A tethered underwater instrument weighs 3.84 kg without ballast and displaces 4.09 litres, yet it must pull 1.0 to 1.2 kg on its tether in fresh water. The ballast goes inside the sealed hull, low down on the end cap, in a round space 82 mm across and 42.5 mm high. An M10 stem rises 42 mm from the cap on the centre line and takes a 5 mm thin nut. The hull may see condensation or a small leak. Fifteen are needed each year.

Without ballast the instrument floats with 0.25 kg, so a pull of 1.0 to 1.2 kg takes 1.25 to 1.45 kg. The ballast sits in air inside the hull and displaces no extra water, so all of its mass counts.

Stainless bar is dense enough. A disc 80 mm across drops into the space with 1 mm a side, and at 35 mm thick it weighs 173 cm³ × 7.95 = 1.37 kg. With the nut it stands 40 mm high, inside both the 42 mm stem and the 42.5 mm space. Lead would be shorter, but it would need casting and care in handling, and the room is not short. Plain steel would rust after the first leak.

The piece is a slice sawn from bright bar, faced, and drilled 10.5 mm to slide over the stem. The bar's own surface serves as the rim.

The model, in build123d:

```python
"""Sinker weight."""

from build123d import *

WEIGHT_D, WEIGHT_T, WEIGHT_BORE = 80, 35, 10.5  # it leaves the sinker 1.1 kg heavy in water
STANDING = (Align.CENTER, Align.CENTER, Align.MIN)
UP = (0, 0, 1)
CUT = Mode.SUBTRACT


def facing(point, way, across=None):
    """A place whose z points along way."""
    return Plane(origin=point, x_dir=across, z_dir=way).location


def rods(d, starts, way, length, mode=Mode.ADD):
    with Locations(*[facing(p, way) for p in starts]):
        Cylinder(d / 2, length, align=STANDING, mode=mode)


def disc(d, z0, z1, mode=Mode.ADD):
    rods(d, [(0, 0, z0)], UP, z1 - z0, mode)


with BuildPart() as weight:
    disc(WEIGHT_D, 0, WEIGHT_T)
    disc(WEIGHT_BORE, 0, WEIGHT_T, CUT)

result = weight.part
```
